Close the back of a tilting camera pod and carry the camera inside it. Datum: the tilt axis on the lens axis; the pod's rear face is 38 behind it.

- **Pod face:** 57 wide, with flat sides to 30.5 and a crown to 36 above and below. Its opening is 40 x 52, with an O-ring in a groove round it. Four M2.5 threads, 6 deep, lie 24 to each side and 27 above and below.
- **Camera bracket:** two M2.5 screws from inside, 8 to each side and 5 above the axis. Camera and bracket weigh about 120 g.
- **Room:** the pod swings 140 degrees each way, and the fork's root lies 58 behind the tilt axis.

Outside is sewage at 0.49 MPa; inside must stay dry. 200 caps a year.

The bracket's screws decide the thickness. They need blind threads 4.4 deep with drill holes of 5.3, and 8 mm of plate leaves 2.7 of sound metal behind them. Pressure then matters little: over the 40 x 52 opening it bends the plate at about 5 MPa.

The cap is milled from 6061-T6 to the pod's own outline and anodised. Its front is a plain flat face for the O-ring.

At 46 behind the axis and 36 high, a square rear edge would sweep a radius of 58.4 and strike the fork's root at 58. A 2.5 chamfer brings the sweep down to 57.

The cap's four screws sit in corner pockets 3 deep. These run out through the sides, so a cutter reaches them easily, and they leave 5 under the heads.

The part in OpenSCAD (millimetres):

```openscad
// Pod cap, drawn about the tilt axis: z runs ahead along the lens axis and y is the pod's height, so up here points ahead.

$fn = 96;
eps = 0.01;

SIDES = [-1, 1];
PITCH = 0.45;      // M2.5
CLEARANCE = 2.9;   // M2.5
POD_HALF = 28.5;
POD_CORNER = 30.5;
POD_CROWN = 36;
POD_EDGE = 3;
POD_BACK = -46;
POD_REAR = -38;
POD_CHAMFER = 2.5;
POD_SCREWS = [for (a = SIDES, b = SIDES) [a * 24, b * 27]];
CAP_SCREWS = [for (side = SIDES) [side * 8, 5]];

// Radius of the crown arc, from its chord and rise
rise = POD_CROWN - POD_CORNER;
crown_radius = (POD_HALF * POD_HALF + rise * rise) / (2 * rise);

// Drilled down from z = 0
module drill(d, depth) {
    translate([0, 0, -depth])
        cylinder(d = d, h = depth + eps);
}

// Blind threads, drilled two pitches deeper.
module tap(size, depth, pitch) {
    drill(size, depth);
    drill(size - pitch, depth + 2 * pitch);
}

module rounded(length, width, radius) {
    offset(r = radius)
        square([length - 2 * radius, width - 2 * radius], center = true);
}

module pod_section() {
    offset(r = POD_EDGE)
        offset(delta = -POD_EDGE)
            intersection() {
                square([2 * POD_HALF, 2 * POD_CROWN + 2], center = true);
                for_both_crowns();
            }
}

// The lens shape between the two crown arcs
module for_both_crowns() {
    intersection_for (s = SIDES)
        translate([0, s * (POD_CROWN - crown_radius)])
            circle(r = crown_radius, $fn = 480);
}

module pod_body() {
    hull() {
        translate([0, 0, POD_BACK])
            linear_extrude(eps / 10)
                offset(delta = -POD_CHAMFER)
                    pod_section();
        translate([0, 0, POD_BACK + POD_CHAMFER])
            linear_extrude(POD_REAR - POD_BACK - POD_CHAMFER)
                pod_section();
    }
}

difference() {
    pod_body();

    for (p = POD_SCREWS) {
        translate([p.x, p.y, POD_BACK - eps])
            cylinder(d = CLEARANCE, h = POD_REAR - POD_BACK + 2 * eps);
        translate([p.x + 3 * sign(p.x), p.y + 3 * sign(p.y), POD_BACK - eps])
            linear_extrude(3 + eps)
                rounded(13, 13, 3.2);
    }

    for (p = CAP_SCREWS)
        translate([p.x, p.y, POD_REAR])
            tap(2.5, 4.4, PITCH);
}
```
